Datum: front ring's face y = 0, board top z = 0, port centre x = 0; mm.

- Job: shell of a pluggable-module port; guides, latches, stops and grounds the module. 200,000 a year.
- Board: plated 1.05 holes. x = -9.5: y = 7.8, 16.8, 25.8, 34.8, 45.4; x = 9.5: each 4.5 further back; x = ±3.6: y = 52.5. No solder.
- Module: 18.35 wide; port 18.65 x 8.8 inside 0.05 foil, axis z = 5.3. Latch faces y = 13.0, z = 4.2; stop y = 42.9. Push 60 N, pull 125 N, latch release 6 N.
- Separate floor: z = 0.6 to 0.85, y = 0.65 to 37.5; held by this part.
- Foil gaskets hook the front edge at y = 0.85: 16.8 wide above, 7.6 at the sides.
- Front ring: 1.2 wide pegs at y = 2.35, on the roof at x = ±4.35 and mid-wall.
- Heat-sink pad, 13.7 x 30.4, enters the roof, centred y = 27.
- Sink clip pulls up with as much as 15 N in all, on four 3 x 1.4 windows, lower edges z = 6.9, y = 16.8 and 37.2.

The hole rows and the port leave 0.175 mm from row centre to port face. With 0.05 foil, that means 0.25 mm strip standing on the rows. Pins and latches must spring, so I use phosphor bronze, nickel plated, from a progressive die.

Roof, walls and rear flap are one blank, and the flap's ears lock on lances. Pins have 1.2 mm eyes, 0.15 over the hole, below standoff feet. Each latch is a 6.1 mm tongue leaning in by 8 degrees. It releases at about 3 N, but its root strain of 0.8% will leave some set; a longer one would buckle sooner under 62.5 N.

The stop is a tab 11.5 mm wide, bent from the rear of the roof's window. It sees 334 MPa at 60 N, and round reliefs beside it lead the load into the roof. Four outward lances catch the clip's windows. Folds along the walls' lower edges close under the floor once it is in.

The model, in FreeCAD:

```python
"""Cage. Roof, walls and rear flap of one blank. The folds are closed once the floor is in."""

import FreeCAD as App
import Part
from FreeCAD import Vector
from math import copysign, cos, radians, sin, tan

SIDES = (-1, 1)  # left, right
CORNER, RELIEF = 0.15, 0.25  # least radius of a punch; notch past a bend
SHEET = 0.25
BEND_R = 0.5
PORT_H = 8.9
FRONT, REAR, FLOOR = 0.65, 52.6, 0.85  # the front edge lies inside the collar
HOOK_Y, HOOK_NOTCH = 0.85, 17.1  # notches in that edge locate the gaskets
ROWS, FIRST_PIN, PIN_PITCH, LAST_PITCH = 19, 7.8, 9, 10.6  # QSFP footprint (SFF-8436): 12 plated holes of 1.05
REAR_PINS, STAGGER = 7.2, PIN_PITCH / 2  # rear pair and right row
PIN_L, NECK, PIN_TIP, EYE_W, EYE_Z, EYE_SLOT, FOOT_W = 2, 0.8, 0.5, 1.2, -0.85, (1.3, 0.5), 2.8
LEFT_PINS = [FIRST_PIN + k * PIN_PITCH for k in range(4)] + [FIRST_PIN + 3 * PIN_PITCH + LAST_PITCH]
PINS = {-1: LEFT_PINS, 1: [y + STAGGER for y in LEFT_PINS]}
INNER, OUTER, MIDDLE_R = (ROWS - SHEET) / 2, (ROWS + SHEET) / 2, BEND_R + SHEET / 2
MIDDLE = FLOOR + PORT_H / 2
CEILING = FLOOR + PORT_H
WALL_TOP, WALL_END = CEILING - BEND_R, REAR - SHEET - BEND_R
WALL_FOOT = FLOOR + BEND_R  # notches deep enough for spring bronze's bend radius
BAY_FOOT, REAR_FOOT = 1.15, 1.6  # lower edge beside and behind the connector
ROOF_HALF, FLAP_HALF, WRAP = INNER - BEND_R, INNER - BEND_R - RELIEF, OUTER - BEND_R
OVAL_AT, OVAL, OVAL_TILT = (42.2, 8.55), (3, 2.3), 30  # its top runs round the roof's bend
EAR_Z, EAR_RIM, EAR_TIP, EAR_TONGUE_Z = 9, 51.2, 48.3, (2.2, 5)
EAR_WINDOW_AT, EAR_WINDOW = (49.8, sum(EAR_TONGUE_Z) / 2), (1.6, 1.3)


def tongue_run(length, angle):
    """How far a bent tongue's leading edge lies from its root, along the sheet."""
    return (BEND_R + SHEET) * sin(radians(angle)) + (length - radians(angle) * MIDDLE_R) * cos(radians(angle))


LATCH_WINDOW_Y, LATCH_Z, LATCH_W, LATCH_GAP = (6.7, 13.3), 3.9, 2, 0.5
LATCH_ROOT, LATCH_L, LATCH_TAPER, LATCH_ANGLE = LATCH_WINDOW_Y[0] + RELIEF, 6.1, 0.5, 8
LATCH_TIP = LATCH_ROOT + tongue_run(LATCH_L, LATCH_ANGLE)
STOP = LATCH_TIP + 29.9  # QSFP: latch tip to the face of the module's stop, which has 4.1 or more free behind it
STOP_W, STOP_H, STOP_ROOT = 11.5, 1.8, STOP + SHEET + BEND_R  # one tab hangs from the rear of the roof's window
STOP_GAP, STOP_RELIEF, STOP_R = 0.5, 1.5, 0.7  # slits beside it end in round reliefs, which lead its load into the roof
FLOOR_END = 37.5
KEYS = [(FRONT, 4), (36.5, FLOOR_END)]
FOLDS = {-1: [(4.4, 5.8), (18.8, 23.8)], 1: [(4.4, 10.3), (32.3, 35.9)]}
FOLD_L = 1
PEGS = (-4.35, 4.35)
HOOK_HOLE = 1.5
PEG_Y = HOOK_Y + HOOK_HOLE
PEG_HOLE = (1.5, 0.9)
SINK_Y = 27
PAD_PLAY = 0.2
PAD_W = 13.7
PAD_L = 30.4
RAIL_Z = (6.1, 9.5)
CATCH_Y = 10.2
CATCH_Z = 6.9
LATCH = ((LATCH_ROOT, LATCH_Z), 0, LATCH_W, LATCH_L, -LATCH_ANGLE, CORNER, LATCH_TAPER)
CATCH, CATCH_W, LOCK, LOCK_W, LOCK_PLAY = (1.3, 21), 2.8, (1.15, 22), 0.8, 0.02
LANCES = [*[((SINK_Y + end * CATCH_Y, CATCH_Z + tongue_run(*CATCH)), -90, CATCH_W, *CATCH, CORNER)  # hold the clip down and lengthwise;
            for end in SIDES],  # open at their sides
          *[((SINK_Y + end * CATCH_Y, RAIL_Z[0] - 1.4), 90, 2.2, 0.9, 15, 0.35) for end in SIDES],  # stop its rail; lanced
          ((EAR_WINDOW_AT[0] - EAR_WINDOW[0] / 2 + LOCK_PLAY + tongue_run(*LOCK), EAR_WINDOW_AT[1]), 180, LOCK_W, *LOCK, CORNER)]  # lock the rear ear

XZ = App.Rotation(Vector(1, 0, 0), 90)  # u along x, v along z, normal to -y
YZ = App.Rotation(Vector(1, 1, 1), 120)  # u along y, v along z, normal to +x


def location(position, axis=(0, 0, 1), angle=0):
    """A placement at a position, turned about an axis through it."""
    return App.Placement(Vector(*position), App.Rotation(Vector(*axis), angle))


def outline(corners):
    """A face through corners (u, v, radius)."""
    turns = []
    for before, (u, v, r), after in zip(corners[-1:] + corners[:-1], corners, corners[1:] + corners[:1]):
        corner = Vector(u, v, 0)
        if not r:
            turns.append([corner])
            continue
        back = (Vector(before[0], before[1], 0) - corner).normalize()
        ahead = (Vector(after[0], after[1], 0) - corner).normalize()
        half = back.getAngle(ahead) / 2
        inward = (back + ahead).normalize()
        turns.append([corner + back * (r / tan(half)), corner + inward * (r / sin(half) - r), corner + ahead * (r / tan(half))])
    edges = []
    for i, turn in enumerate(turns):
        edges.append(Part.LineSegment(turns[i - 1][-1], turn[0]).toShape())
        if len(turn) == 3:
            edges.append(Part.Arc(*turn).toShape())
    return Part.Face(Part.Wire(edges))


def windows(points, size):
    """Rectangular holes with rounded corners."""
    du, dv = size[0] / 2, size[1] / 2
    return [outline([(u - du, v - dv, CORNER), (u + du, v - dv, CORNER), (u + du, v + dv, CORNER), (u - du, v + dv, CORNER)])
            for u, v in points]


def slot(centre, length, width, heading=0):
    """A hole with round ends."""
    along = Vector(cos(radians(heading)), sin(radians(heading)), 0)
    across = Vector(-along.y, along.x, 0) * (width / 2)
    a, b = [Vector(*centre, 0) + along * (end * (length - width) / 2) for end in SIDES]
    tip = along * (width / 2)
    edges = [Part.LineSegment(a - across, b - across), Part.Arc(b - across, b + tip, b + across),
             Part.LineSegment(b + across, a + across), Part.Arc(a + across, a - tip, a - across)]
    return Part.Face(Part.Wire([e.toShape() for e in edges]))


def both_ways(half):
    """Corners and their mirror image about u = 0."""
    return half + [(-u, v, r) for u, v, r in half[::-1]]


def front_edge(side):
    """Corners of a gasket's notch in roof or floor, from the middle outward."""
    return [(side * HOOK_NOTCH / 2, HOOK_Y, CORNER), (side * HOOK_NOTCH / 2, FRONT, 0)]


def strip(start, heading, path):
    """The section of bent strip, about its middle line."""
    place = location((*start, 0), (0, 0, 1), heading)

    def point(step, v):
        return (place * step).multVec(Vector(0, v, 0))

    here, sides = App.Placement(), (-SHEET / 2, SHEET / 2)
    edges = [Part.LineSegment(*[point(here, v) for v in sides])]
    for move in path:
        if isinstance(move, tuple):
            angle, radius = move[0], copysign(move[1] + SHEET / 2, move[0])
            half, end = [location((0, radius, 0), (0, 0, 1), a) * location((0, -radius, 0)) for a in (angle / 2, angle)]
            right, left = [Part.Arc(point(here, v), point(half, v), point(end, v)) for v in sides]
        else:
            end = location((move, 0, 0))
            right, left = [Part.LineSegment(point(here, v), point(end, v)) for v in sides]
        edges = [right, *edges, left]
        place = place * end
    edges.append(Part.LineSegment(*[point(here, v) for v in sides]))
    return Part.Face(Part.Wire([e.toShape() for e in edges]))


def plate(place, face, thickness):
    """A face at a location, thickened along its normal."""
    solid = face.extrude(Vector(0, 0, thickness))
    solid.Placement = place
    return solid


def slab(place, face, thickness):
    """A face at a location, thickened evenly to both sides."""
    return plate(place * location((0, 0, -thickness / 2)), face, thickness)


def lance(part, plane, root, heading, width, length, angle, radius, taper=0):
    """Cuts a tongue from the sheet about plane, and bends it out."""
    place = plane * location((*root, 0), (0, 0, 1), heading)
    pivot = copysign(MIDDLE_R, angle)
    turned = place * location((0, 0, pivot), (0, 1, 0), -angle) * location((0, 0, -pivot))
    upright = place * location((0, 0, 0), (1, 0, 0), 90)
    flat, bent = [outline([(0, -width / 2, 0), (u, taper - width / 2, radius), (u, width / 2, radius), (0, width / 2, 0)])
                  for u in (length, length - radians(abs(angle)) * MIDDLE_R)]
    return (
        part.cut(slab(place, flat, 2 * SHEET))
        .fuse(slab(upright, strip((0, 0), 0, [(angle, BEND_R)]), width))
        .fuse(slab(turned, bent, SHEET))
    )


def pin(u, before, after):
    """Corners of a standoff foot with its eye-of-the-needle pin, between two heights of the lower edge."""
    half = [(FOOT_W / 2, 0, 0.4), (NECK / 2, 0, CORNER), (EYE_W / 2 + 0.08, EYE_Z, 1.4), (PIN_TIP / 2, -PIN_L, PIN_TIP / 2)]
    return [(u - FOOT_W / 2, before, CORNER), *[(u - du, z, r) for du, z, r in both_ways(half)], (u + FOOT_W / 2, after, CORNER)]


def wall_edge(side, fold=0):
    """Corners of a wall's front and lower edge: gasket's notch, pins, seats for the floor's keys, and folds of that flat length."""
    edge = lambda y: WALL_FOOT if y < FLOOR_END else BAY_FOOT if y <= PINS[side][-1] else REAR_FOOT
    step = lambda y0, y1, z, r: [(y0, edge(y0), 0.1), (y0, z, r), (y1, z, r), (y1, edge(y1), CORNER)]
    steps = [pin(y, edge(y), edge(y + FOOT_W / 2)) for y in PINS[side]] + [step(*span, FLOOR, 0) for span in KEYS]
    steps += [step(*span, WALL_FOOT - SHEET - fold, CORNER if fold else 0) for span in FOLDS[side]]
    notch = [(HOOK_Y, WALL_TOP, 0), (HOOK_Y, WALL_FOOT, CORNER), (FRONT, WALL_FOOT, 0)]
    return notch + [c for s in sorted(steps) for c in s][1:] + [(WALL_END, REAR_FOOT, CORNER)]


def latch_slot():
    """Corners of the U-shaped slot round a latch."""
    (start, end), tip = LATCH_WINDOW_Y, LATCH_ROOT + LATCH_L
    low, high = LATCH_Z - LATCH_W / 2, LATCH_Z + LATCH_W / 2
    nose = lambda z: [(start, z + rise, LATCH_GAP / 2 - 0.01) for rise in (0, LATCH_GAP)]
    return [(LATCH_ROOT, low, 0), (tip, low + LATCH_TAPER, CORNER), (tip, high, CORNER), *nose(high),
            (end, high + LATCH_GAP, CORNER), (end, low - LATCH_GAP, CORNER), *nose(low - LATCH_GAP)]


def roof_window(stop=0):
    """Corners of the window that locates the sink's pad, round the module's stop of that flat length"""
    half, reach = PAD_W / 2 + PAD_PLAY, PAD_L / 2 + PAD_PLAY
    beside = [(STOP_GAP, SINK_Y + reach, CORNER), (STOP_GAP, STOP, CORNER), (STOP_RELIEF, STOP, STOP_R), (STOP_RELIEF, STOP + STOP_RELIEF, STOP_R),
              (0, STOP + STOP_RELIEF, STOP_R), (0, STOP_ROOT - stop, CORNER if stop else 0)]
    return both_ways([(half, SINK_Y - reach, CORNER), (half, SINK_Y + reach, CORNER), *[(STOP_W / 2 + x, y, r) for x, y, r in beside]])


def flap_edge():
    """Corners of the rear flap's lower edge."""
    return [c for side in SIDES for c in pin(side * REAR_PINS / 2, REAR_FOOT, REAR_FOOT)]


def ear():
    """Corners of an ear, where it lies on the wall."""
    low, high = EAR_TONGUE_Z
    return [(WALL_END, EAR_Z, 0), (EAR_RIM, EAR_Z, CORNER), (EAR_RIM, high, CORNER), (EAR_TIP, high, 0.3),
            (EAR_TIP, low, 0.3), (EAR_RIM, low, CORNER), (EAR_RIM, REAR_FOOT, CORNER), (WALL_END, REAR_FOOT, 0)]


def wall(side, folded):
    """A side wall with its pins, latch, lances and folds."""
    plane = App.Placement(Vector(ROWS / 2, 0, 0), YZ)
    inside = App.Placement(Vector(INNER, 0, 0), YZ)
    holes = [*windows([(PEG_Y, MIDDLE)], PEG_HOLE[::-1]), outline(latch_slot()),
             *[slot((y, EYE_Z), *EYE_SLOT, 90) for y in PINS[side]], slot(OVAL_AT, *OVAL)]
    part = plate(inside, outline([*wall_edge(side), (WALL_END, WALL_TOP, 0)]), SHEET)
    part = part.cut([plate(inside, hole, SHEET) for hole in holes])
    shoulder = plate(App.Placement(Vector(0, FRONT, 0), XZ), strip((ROWS / 2, WALL_TOP), 90, [(90, BEND_R)]), FRONT - WALL_END)
    tangent = (
        location((ROOF_HALF, 0, WALL_TOP), (0, 1, 0), -OVAL_TILT)
        * location((0, 0, -WALL_TOP - radians(OVAL_TILT) * MIDDLE_R))
        * App.Placement(Vector(0, 0, 0), YZ)
    )
    oval = plate(tangent, slot(OVAL_AT, *OVAL), 2 * MIDDLE_R)
    part = part.fuse(shoulder.cut(oval))
    for tongue in LATCH, *LANCES:
        part = lance(part, plane, *tongue)
    fold = [(-90, BEND_R), FOLD_L] if folded else [radians(90) * MIDDLE_R + FOLD_L]
    for y0, y1 in FOLDS[side]:
        part = part.fuse(plate(App.Placement(Vector(0, y0, 0), XZ), strip((ROWS / 2, WALL_FOOT - SHEET), -90, fold), y0 - y1))
    return part if side > 0 else part.mirror(Vector(0, 0, 0), Vector(1, 0, 0))


folded = True

level = CEILING + SHEET / 2
roof = location((0, 0, CEILING))
openings = [plate(roof, hole, SHEET) for hole in [outline(roof_window()), *windows([(x, PEG_Y) for x in PEGS], PEG_HOLE)]]
cage = plate(roof, outline(both_ways([*front_edge(1), (ROOF_HALF, FRONT, 0), (ROOF_HALF, WALL_END, 0)])), SHEET).cut(openings)
middle = App.Placement(Vector(0, 0, 0), YZ)
cage = cage.fuse(slab(middle, strip((STOP_ROOT, level), 180, [(90, BEND_R), STOP_H - BEND_R]), STOP_W))
cage = cage.fuse(slab(middle, strip((WALL_END, level), 0, [(-90, BEND_R)]), 2 * FLAP_HALF))
rear = App.Placement(Vector(0, REAR, 0), XZ)
flap = plate(  # rear flap
    rear,
    outline(flap_edge() + both_ways([(WRAP, REAR_FOOT, 0), (WRAP, EAR_Z, 0), (FLAP_HALF, EAR_Z, CORNER), (FLAP_HALF, WALL_TOP, 0)])),
    SHEET,
)
flap = flap.cut([plate(rear, slot((side * REAR_PINS / 2, EYE_Z), *EYE_SLOT, 90), SHEET) for side in SIDES])
cage = cage.fuse(flap)
for side, heading in zip(SIDES, (180, 0)):
    corner = plate(
        location((0, 0, REAR_FOOT)),
        strip((side * WRAP, REAR - SHEET / 2), heading, [(-90 * side, BEND_R)]),
        EAR_Z - REAR_FOOT,
    )
    side_plane = App.Placement(Vector(side * OUTER, 0, 0), YZ)
    ear_window = plate(side_plane, windows([EAR_WINDOW_AT], EAR_WINDOW)[0], side * SHEET)
    lug = plate(side_plane, outline(ear()), side * SHEET).cut(ear_window)
    cage = cage.fuse(wall(side, folded)).fuse(corner).fuse(lug)

result = cage.removeSplitter()
Part.show(result)
```
